The lowest floor of a round indoor delivery robot ties wheels, battery and bumper together. Sizes are in mm from its centre, x along the wheel axle, heights from the ground.

- Top face 34 high, underside no lower than 25, radius up to 227.
- Driven tyres 165 x 45 at x ±190, axle 82.5 high, moving 12 up and down.
- Castor wheels 65 x 20, axle 32.5 high, trailing 20 behind swivels at (±72, ±159).
- A 190 x 140 battery at (0, 5) enters from below with 3 play; its plugs, within x ±16 on its +y face, are pulled from below.
- M6 screws pass at (±165, ±100), (0, ±203) and (±149, ±15), 6 mm pins at (±149, 0), M4 screws at (±155, ±145).
- M5 screws end in it at (±112, -35 and 45), (±109, -53 and 63), (±79, -93) and (±95, -93).
- Each wheel thrusts with 83 N. Weight this low down steadies the robot.
- 1,500 a year.

Everything bolts to one flat level, so a flat plate does the job with no bends or welds. Steel suits it because weight is welcome here, and 8 mm gives the M5 screws a full thread without nuts. It is laser-cut, then drilled and tapped, and zinc-plated against mop water.

The outline is a 448 mm disc with pieces taken out. The wheel slots start at x 165 and run to y ±77. With the wheel 12 mm down, the tyre is 74 mm to each side at the plate's top, so 3 mm stays free. Each castor gets a round bay of 57 mm radius, open to the rim, against a sweep of about 53 mm. That leaves a 30 mm neck between neighbouring castors, which still carries the screw at y ±203.

The battery window is 196 x 146 mm. A 44 mm wide notch runs 33 mm beyond it, so fingers reach the plugs. Corners at the rim are rounded by 4 mm.

CAD program (FreeCAD, mm):

```python
"""Bottom plate. Its underside lies at z = 0 here, which is 26 above the ground."""

import math
import FreeCAD as App
import Part
from FreeCAD import Vector

MOUNT_AT = (155, 145)
PLATE_Z, PLATE_TOP, PLATE_R = 26, 34, 224
WHEEL_SLOT, CASTOR_ROOM = (165, 77), 57
CASTOR_AT = (72, 159)
BASE_POST_AT = (165, 100)
BASE_POST_Y = 203
GUIDE_X = 149
BLOCK_SCREW_Y = 15
PIN_D = 6
BAR_FORK_AT = (87, -99)
BAR_FORK_SCREWS = (8, 6)
BATTERY = (190, 140, 128)
BATTERY_Y = 5
BATTERY_PLAY = 3
HATCH_SCREWS = (109, 58)
PLUG_NOTCH = (44, 36)
COVER_SCREWS = (112, 40)
SIDES = (1, -1)
CLEAR = {3: 3.4, 4: 4.5, 5: 5.5, 6: 6.6}  # clearance holes
THICKNESS = PLATE_TOP - PLATE_Z


def corners(x, y, middle=(0, 0)):
    return [(middle[0] + i * x, middle[1] + j * y) for i in SIDES for j in SIDES]


def circles(*rows):
    """Round holes through the plate, from rows of a diameter and its places."""
    return [Part.makeCylinder(d / 2, THICKNESS, Vector(x, y, 0)) for d, places in rows for x, y in places]


def upright_edges(shape):
    return [e for e in shape.Edges if abs(e.CenterOfMass.z - THICKNESS / 2) < 0.01]


def rounded_box(length, width, radius, x, y):
    """A box as thick as the plate, centred on x, y, with rounded upright edges."""
    box = Part.makeBox(length, width, THICKNESS, Vector(x - length / 2, y - width / 2, 0))
    return box.makeFillet(radius, upright_edges(box))


BASE_POSTS = [*corners(*BASE_POST_AT), (0, BASE_POST_Y), (0, -BASE_POST_Y)]
BLOCK_SCREWS, BLOCK_PINS = corners(GUIDE_X, BLOCK_SCREW_Y), [(s * GUIDE_X, 0) for s in SIDES]
BAR_SCREWS = [(s * BAR_FORK_AT[0] + j * BAR_FORK_SCREWS[0], BAR_FORK_AT[1] + BAR_FORK_SCREWS[1]) for s in SIDES for j in SIDES]

# room for a castor: round at the inner end, open past the rim
r = CASTOR_ROOM
a, b, c, d = Vector(0, r, 0), Vector(0, -r, 0), Vector(2 * r, -r, 0), Vector(2 * r, r, 0)
outline = Part.Wire([
    Part.Arc(a, Vector(-r, 0, 0), b).toShape(),
    Part.LineSegment(b, c).toShape(),
    Part.LineSegment(c, d).toShape(),
    Part.LineSegment(d, a).toShape(),
])
castor_slot = Part.Face(outline).extrude(Vector(0, 0, THICKNESS))

plate = Part.makeCylinder(PLATE_R, THICKNESS)
for x, y in corners(*CASTOR_AT):
    turn = App.Rotation(Vector(0, 0, 1), math.degrees(math.atan2(y, x)))
    plate = plate.cut(castor_slot.transformed(App.Placement(Vector(x, y, 0), turn).toMatrix()))
for s in SIDES:
    plate = plate.cut(rounded_box(100, 2 * WHEEL_SLOT[1], 4, s * (WHEEL_SLOT[0] + 50), 0))
plate = plate.removeSplitter()
plate = plate.makeFillet(4, [e for e in upright_edges(plate) if math.hypot(e.CenterOfMass.x, e.CenterOfMass.y) > PLATE_R - 0.1])

plate = plate.cut(rounded_box(BATTERY[0] + 2 * BATTERY_PLAY, BATTERY[1] + 2 * BATTERY_PLAY, 4, 0, BATTERY_Y))
plate = plate.cut(rounded_box(PLUG_NOTCH[0], 2 * PLUG_NOTCH[1], 8, 0, BATTERY_Y + BATTERY[1] / 2))
plate = plate.cut(circles((CLEAR[6], BASE_POSTS + BLOCK_SCREWS), (PIN_D + 0.2, BLOCK_PINS), (CLEAR[4], corners(*MOUNT_AT)),
                          (5, corners(*COVER_SCREWS, (0, BATTERY_Y)) + corners(*HATCH_SCREWS, (0, BATTERY_Y)) + BAR_SCREWS)))

result = plate.removeSplitter()
Part.show(result)
```
